Astronaut handrails give scale to the tail module of an exhibition spacecraft. Each runs lengthwise on a cylinder of 96 mm diameter with a 2 mm wall and ends in two small feet, 98 mm apart, which stand 1.5 mm proud and have radial holes of 2.2 mm right through the wall; visitors will catch it with sleeves and fingers, so it must not pull out or leave a sharp end showing. Both rails are alike, which makes two a year, painted and kept indoors.

The holes decide the wire: 2 mm, with 0.1 mm all round for glue. I choose brass because it bends tightly without cracking, takes paint and doesn't rust where fingers wear the paint off.

The rail is one piece of wire bent to a flat U, 98 mm between the legs' centres. Both bends have a 3 mm radius on the centre line, tight enough to look like a real rail at this scale and still easy over a hand former.

The bar's centre stands 8 mm off the cylinder, so 7 mm stays free beneath it and it reads as something to hold. The legs are 11 mm long from the bar's centre. They reach 3 mm below the cylinder's surface, through foot and wall, so the glue grips 3.5 mm of each leg, and both cut ends disappear inside.

The model, in CadQuery:

```python
"""Handrail."""

import cadquery as cq

MODULE_D = 96
HANDRAIL_L = 98
HANDRAIL_D = 2
HANDRAIL_BEND_R = 3


def make_handrail():
    x_in, x_out = MODULE_D / 2 - 3, MODULE_D / 2 + 8
    r = HANDRAIL_BEND_R
    path = (
        cq.Workplane("XZ")
        .moveTo(x_in, 0)
        .lineTo(x_out - r, 0)
        .tangentArcPoint((x_out, r), relative=False)
        .lineTo(x_out, HANDRAIL_L - r)
        .tangentArcPoint((x_out - r, HANDRAIL_L), relative=False)
        .lineTo(x_in, HANDRAIL_L)
    )
    return cq.Workplane("YZ", origin=(x_in, 0, 0)).circle(HANDRAIL_D / 2).sweep(path)


result = make_handrail()
```
